Current has to get onto a turning brass shaft, up to 15 A at 13.56 MHz. Please design the ring that the contacts run on; we need 300 a year.

The shaft has an M8 thread. Four domed silver-graphite contacts press along the shaft with 2 N each, on a circle of 7.2 mm radius. The running face must sit 2.1 mm in front of the fixed conductor that carries them, so its place on the shaft has to be adjustable. It is then locked by an M8 thin nut, 4 mm thick and 13 mm across flats, supplied. From the running face back to a plastic gear there are 8.9 mm for both.

The shaft swings half a turn and back, many times a day, under contact grease.

If the ring is itself a nut, its thread carries the current and sets its place. I turn it from copper bar, because the path from face to thread should have little resistance, and plate it with silver for the contacts to run on.

The running face is a round land, 16.8 mm across and 1 mm high. After a 0.2 mm chamfer it is flat to 8.2 mm radius, so contacts at 7.2 mm stay 1 mm inside the edge and never cross a hexagon's corner.

Behind the land is a 17 mm hexagon for a spanner, which holds the face still while the jam nut is tightened. The whole is 4 mm thick. With the 4 mm jam nut that makes 8 mm, and leaves 0.9 mm to the gear. Its own 4 mm gives just over three turns of M8 thread, enough for an 8 N thrust.

CAD program (FreeCAD, mm):

```python
"""Contact nut. The contacts run on its turned face, under contact grease."""

import math

import FreeCAD as App
import Part
from FreeCAD import Vector

NUT_AF, NUT_T, NUT_LAND = 17, 4, 1

corner_r = NUT_AF / 2 / math.cos(math.radians(30))
corners = [
    Vector(
        corner_r * math.cos(math.radians(60 * i)),
        corner_r * math.sin(math.radians(60 * i)),
        NUT_LAND,
    )
    for i in range(6)
]
hexagon = Part.Face(Part.makePolygon(corners + corners[:1]))
nut = hexagon.extrude(Vector(0, 0, NUT_T - NUT_LAND))

land = Part.makeCylinder((NUT_AF - 0.2) / 2, NUT_LAND)
land = land.makeChamfer(0.2, [e for e in land.Edges if e.BoundBox.ZMax < 0.01])

nut = nut.fuse(land).removeSplitter()
nut = nut.cut(Part.makeCylinder(4, NUT_T + 2, Vector(0, 0, -1)))

result = nut
Part.show(result)
```
